- A sealed mower housing breathes through a thin filter disc at its rear. This part protects the disc and keeps it in its seat.
- Datum: the face of the vent's round collar is z = 0, outward positive, on the vent's axis; mm.
- Collar: 26 outside, standing about 7 out of the wall.
- Filter: 20 diameter, flush with the collar's face. Air passes only through its middle 14; the ring outside that may be pressed on.
- Screw bosses: 6.2 across, faces at z = 0, at x = ±20, with pilot holes for 2.9 mm tapping screws.
- Keep grass, fingers and direct splashes off the filter, but let air through freely.
- No load except the screws and a knock in handling.
- 60,000 a year; rain, sun and grass juice.

Air is needed only over the middle 14 mm, but the openings cannot lie there: seven hexagons straight through the front, 3.6 mm across flats, would leave about 79 mm² of the filter bare to direct splashes. So the front is closed over the filter and stands 2 mm off the collar, with a room behind it. Air enters by six curved slots between radii of 11.7 and 12.9 mm, in front of the collar's solid face. No straight line through a slot lands nearer the axis than 2 × 11.7 − 12.9 = 10.5 mm, clear of the filter's edge at 10 mm. Whichever way up the grille is fitted, one slot lies at the bottom and drains the room.

The webs between the slots are 3 mm wide. Behind each, a rib 1.5 mm wide runs in to a radius of 7 mm and holds the filter's rim in its seat. The slots give about 71 mm², and the way in between the ribs' ends (2π × 7 − 6 × 1.5) × 2 = 70 mm², a little under half of the vent's bore.

A skirt reaches 4 mm back over the collar, so splashes that run down the wall do not get in behind the grille. Its bore is 26.3 mm at the face and widens toward its open end, which helps it onto the collar. Outside it is 30.4 mm across and passes between the two screw bosses.

The front is 2 mm thick. The two ears for the screws are as thick and lie 2 mm further back, on their bosses.

PP suits a small, unloaded part that is always damp. It must be a black grade stabilised against sunlight, as plain PP turns brittle outdoors. All openings, the ribs and the skirt draw along the axis, so a simple two-plate injection mould is enough.

The model, in CadQuery:

```python
"""Vent grille. z = 0 is the face of the vent's collar."""

import math
import cadquery as cq

VENT_SCREW = 20
BIG_SCREW, SMALL_SCREW = 4.2, 2.9
CLEAR = {BIG_SCREW: 4.8, SMALL_SCREW: 3.4}
ROOM = 2  # depth of the room between the collar's face and the front
SLOT_IN, SLOT_OUT, SLOT_WEB = 11.7, 12.9, 3  # the slots' radii, and the webs between them


def tan(angle):
    return math.tan(math.radians(angle))


def turned(profile):
    """The closed (radius, height) profile revolved about the z axis."""
    return cq.Workplane("XZ").polyline(profile).close().revolve(360, (0, 0, 0), (0, 1, 0))


rim = 30.4 / 2
grille = turned([(0, -4), (rim - 4 * tan(1), -4), (rim, 0), (rim - (ROOM + 2) * tan(1), ROOM + 2), (0, ROOM + 2)])
ears = cq.Sketch().rect(2 * VENT_SCREW + 9, 11).vertices().fillet(4)
grille = grille.union(cq.Workplane("XY").placeSketch(ears).extrude(2, taper=1))

# the room and the skirt's bore, 26.3 across at z = 0
bore = 26.3 / 2
grille = grille.cut(turned([(0, -4), (bore + 4 * tan(2), -4), (bore - ROOM * tan(2), ROOM), (0, ROOM)]))

# these hold the filter's rim
grow = (ROOM + 1) * tan(0.5)
rib = (
    cq.Workplane("XY", origin=(10.5, 0, 0))
    .rect(7, 1.5)
    .workplane(offset=ROOM + 1)
    .rect(7 + 2 * grow, 1.5 + 2 * grow)
    .loft(ruled=True)
)
for k in range(6):
    grille = grille.union(rib.rotate((0, 0, 0), (0, 0, 1), 60 * k))

grille = grille.cut(
    cq.Workplane("XY", origin=(0, 0, -1))
    .pushPoints([(-VENT_SCREW, 0), (VENT_SCREW, 0)])
    .circle(CLEAR[SMALL_SCREW] / 2)
    .extrude(4)
)

# the slots lie in front of the collar's solid face, so no splash flies straight onto the filter
slots = cq.Workplane("XY").circle(SLOT_OUT).circle(SLOT_IN).extrude(ROOM + 3)
web = cq.Workplane("XY").rect(30, SLOT_WEB).extrude(ROOM + 3)
for k in range(3):
    slots = slots.cut(web.rotate((0, 0, 0), (0, 0, 1), 60 * k))

result = grille.cut(slots)
```
